- This rod displaces the air in a pipette: 10 µL over a 12.5 mm stroke.
- Datum: the lower end of the plastic carrier that holds it, at the 10 µL rest position.
- The carrier can hold it over 6 mm, and moves 0.5 mm up and 15.5 mm down from there.
- Seal: a fixed PTFE lip, slightly tight on the rod, ends 24 mm below datum. The rod may never leave it.
- The passage below the seal narrows to a step 43.5 mm below datum, which the rod may not touch.
- Seal drag: up to about 1.6 N, both ways.
- The rod is pushed through the lip at assembly and after each cleaning. Sample vapour, ethanol and 121 °C steam reach it.
- Quantity: 20,000 a year.

Volume and stroke fix the diameter: √(4 × 10 / (π × 12.5)) = 1.009 mm, so 1.01 mm. An error of 0.002 mm already changes every volume by 0.4%. I therefore cut it from stainless 316 wire and grind it to size, then polish it to spare the lip.

The free length lies between two limits. It must exceed 24.5 mm to stay in the seal at the highest position, and stay under 43.5 − 15.5 = 28 mm to miss the step. I take 26 mm, plus 6 mm in the carrier: 32 mm in all. As a strut fixed at one end it buckles at about 36 N, far above the drag.

The lower end has a small chamfer, so that it opens the lip and does not cut it. Within the held length, a neck 0.8 mm across and 1.5 mm long lets the carrier's plastic lock in; 1.6 N on its 0.3 mm² shoulder is about 5 MPa.

CAD program (build123d, mm):

```python
"""Piston. z = 0 is its lower end, with z upward; the datum, the carrier's lower end, is at z = 26."""

from build123d import *

PISTON_D = 1.01
PISTON_L = 32
PISTON_NECK = (0.8, 28, 29.5)  # diameter, from, to: keys it in the carrier
LOW = (Align.CENTER, Align.CENTER, Align.MIN)

with BuildPart() as part:
    Cylinder(PISTON_D / 2, PISTON_L, align=LOW)
    chamfer(edges().sort_by(Axis.Z)[0], 0.3, 0.1)
    with BuildSketch(Plane.XZ):
        with Locations((PISTON_NECK[0] / 2, PISTON_NECK[1])):
            Rectangle(1, PISTON_NECK[2] - PISTON_NECK[1], align=Align.MIN)
    revolve(axis=Axis.Z, mode=Mode.SUBTRACT)

result = part.part
```
